An oven door's skin is only 1.21 mm steel, and its quarter-turn handle would bend it. This part reinforces the skin from inside and carries the latch's end stops. Datum: the handle's spindle axis, x to the right and y up, seen from the front.

1. A steel boss, 16 mm across, stands on the skin at the datum and must pass through.
2. Two stop pins, 6 mm across, stand on the part at (24, -8) and (-8, 24). The latch's lug strikes them about 10 mm above its surface.
3. Handle load: 60 N near the tip, which gives 6.8 N m against either stop, or the same moment as a pull that tilts the boss.
4. To the left the skin stays flat as far as x -14.5.
5. The door is painted after all welding.
6. Make 2,000 a year.

Two loads count. Against a stop, 6.8 N m at 24 mm makes 285 N, which tries to tip the pin out of its base. A pull on the handle tilts the boss: over its own 16 mm that is a couple of 425 N, too concentrated for thin skin. With the handle hanging, a plate 100 mm high makes that 68 N; with it turned level, 43 mm of width makes it 160 N.

I therefore take 4.76 mm plate, 43 wide and 100 high. For the same width it has (4.76 / 1.21)², about 15 times, the skin's bending strength. It reaches from x -13.5, 1 mm short of the skin's bend, to x 29.5, so both pins stand fully on it.

The boss passes through a 16.2 mm hole, close enough to centre the plate while it is welded to boss and skin. It can still turn there, and at little more than 1° its left edge would ride on the bend, so the welding jig must hold its long edges upright. S235 suits those welds and the pins. The plate is laser-cut with 4 mm corners, then painted with the door.

CAD program (CadQuery, mm):

```python
"""Latch plate. Welded round the spindle's boss: it carries the latch's two stop pins, and spreads a pull on the handle over the door's skin.
The face at z = 0 lies on the skin; the pins stand on the other."""

import cadquery as cq

PLATE = 4.76
JOINT_GAP = 0.2
BOSS_D = 16
LATCH_PLATE, LATCH_PLATE_X = (43, 100), 8


result = (
    cq.Workplane("XY")
    .center(LATCH_PLATE_X, 0)
    .rect(*LATCH_PLATE)
    .extrude(-PLATE)
    .edges("|Z")
    .fillet(4)
    .cut(cq.Workplane("XY").circle((BOSS_D + JOINT_GAP) / 2).extrude(-PLATE))
)
```
